Between forearm and hand of a display figure sits a dummy connector plug. The hand turns against it, ±90°, and must stop there. One figure has two.

Distances run from the plug's collar toward the hand.
- Forearm socket: 57.3 mm bore, 10.5 mm deep, with keyways 5.6 mm wide and 2.6 mm deep at 180° and ±70° from its lid's hinge.
- A 14 mm steel core runs through. Springs on it press hand, plug and socket together with 710 N.
- A bush centres the hand: 18 mm across, entering the plug by 9 mm, with a 26 mm flange against its end at 71 mm.
- The hand's end face begins 1 mm further on. It has an arc recess, 13.2 to 19.8 mm from the axis, 4.5 mm deep and 230° long. In mid-range, the recess is centred 170° round from the lid's hinge, counter-clockwise as seen from the hand.
- The socket's open lid leans on the plug about 59 mm along and 32 mm off the axis.
- The joint slips at 3 N m.

A 230° recess and 180° of travel leave 50° for the stop, so the end face carries one lug of that arc. It spans 13.5 to 19.5 mm radius and is 4.5 mm high. It enters the recess by 3.5 mm and stays 1 mm off its floor, so it never carries the spring force. The joint's friction acts beside the lug and doesn't limit its load: whoever twists the hand on against the stop loads it further. A hard twist, taken as 10 N m with no help from friction, puts 606 N on it. That is 7 MPa in shear on about 86 mm², and 29 MPa on the 21 mm² of its end that meets the recess. PA12 yields at about 45 MPa.

Lug, keys and lid hook on one hollow body suit powder printing in PA12, and two pieces pay for no mould. The plug is painted.

The shroud is 56.1 mm across and 10 mm long, with three keys 5 mm wide that fix the plug to the forearm. A 62 mm collar stops it at the mouth. The body narrows to a waist, closed by a 10 mm thick end with an 18.6 mm bore for the bush. Its flange presses with 710 N on 259 mm², under 3 MPa.

An 8 mm wide hook rises from the waist to 32 mm radius and holds the lid.

The model, in CadQuery:

```python
"""Wrist plug."""

from math import cos, radians, sin
import cadquery as cq

wrist_clock = 170
wall = 3
play = 0.3
shroud_16 = 56.1
key_w, key_h = 5, 2.6
arm_keys = (180, 70, -70)  # the standard key, and two more that carry the arm's twist
spigot_l = 10
plug_l = 71
plug_end_t = 10
collar_d, plug_waist_d = 62, 42
hook_w = 8
arm_hook = ((25, 38), (20, 59), (32.1, 59))
bush_d = 18
wrist_lug_r, wrist_lug_h, wrist_lug_arc = (13.5, 19.5), 4.5, 50


def polar(r, angle):
    """A point at r, turned by angle from +y."""
    return (-r * sin(radians(angle)), r * cos(radians(angle)))


def sector(plane, inner, outer, middle, arc):
    """A piece of a ring, about the angle middle from +y."""
    start, end = middle - arc / 2, middle + arc / 2
    return (
        plane.moveTo(*polar(outer, start))
        .threePointArc(polar(outer, middle), polar(outer, end))
        .lineTo(*polar(inner, end))
        .threePointArc(polar(inner, middle), polar(inner, start))
        .close()
    )


def shroud_keys():
    key = cq.Workplane("XY").box(key_w, 2 * key_h, spigot_l - 1, centered=(True, True, False))
    key = key.translate((0, shroud_16 / 2, 1 - spigot_l))
    keys = cq.Workplane("XY")
    for angle in arm_keys:
        keys = keys.add(key.rotate((0, 0, 0), (0, 0, 1), angle))
    return keys.combine()


def plug_housing(nose, hook):
    """nose is the profile ahead of the collar."""
    r, waist, floor = collar_d / 2, plug_waist_d / 2, plug_l - plug_end_t
    foot, root, tip = hook
    crest = (tip[0], tip[1] - 3)
    body = (
        cq.Workplane("XZ")
        .polyline([*nose, (r, 0), (r, 5), (r - 1.2, 6.5), (r - 1.8, 21), (r - 3.2, 22.5),
                   (waist, plug_l - 5), (waist + 1.2, plug_l - 4), (waist + 1.2, plug_l - 0.6), (waist + 0.6, plug_l),
                   (bush_d / 2 + play, plug_l), (bush_d / 2 + play, floor), (waist - wall + 0.5, floor), (r - 6, 21)])
        .close()
        .revolve(360, (0, 0), (0, 1))
    )
    catch = (
        cq.Workplane("YZ")
        .moveTo(*foot)
        .lineTo(*root)
        .lineTo(*tip)
        .lineTo(*crest)
        .radiusArc(foot, -40)
        .close()
        .extrude(hook_w / 2, both=True)
    )
    return body.union(catch)


def keyed_plug():
    r = shroud_16 / 2
    nose = [(r - wall, -spigot_l), (r - 0.8, -spigot_l), (r, 0.8 - spigot_l), (r, 0)]
    return plug_housing(nose, arm_hook).union(shroud_keys())


# the wrist's stop
wrist_lug = sector(
    cq.Workplane("XY", origin=(0, 0, plug_l)), *wrist_lug_r, wrist_clock, wrist_lug_arc
).extrude(wrist_lug_h)

result = keyed_plug().union(wrist_lug)
```
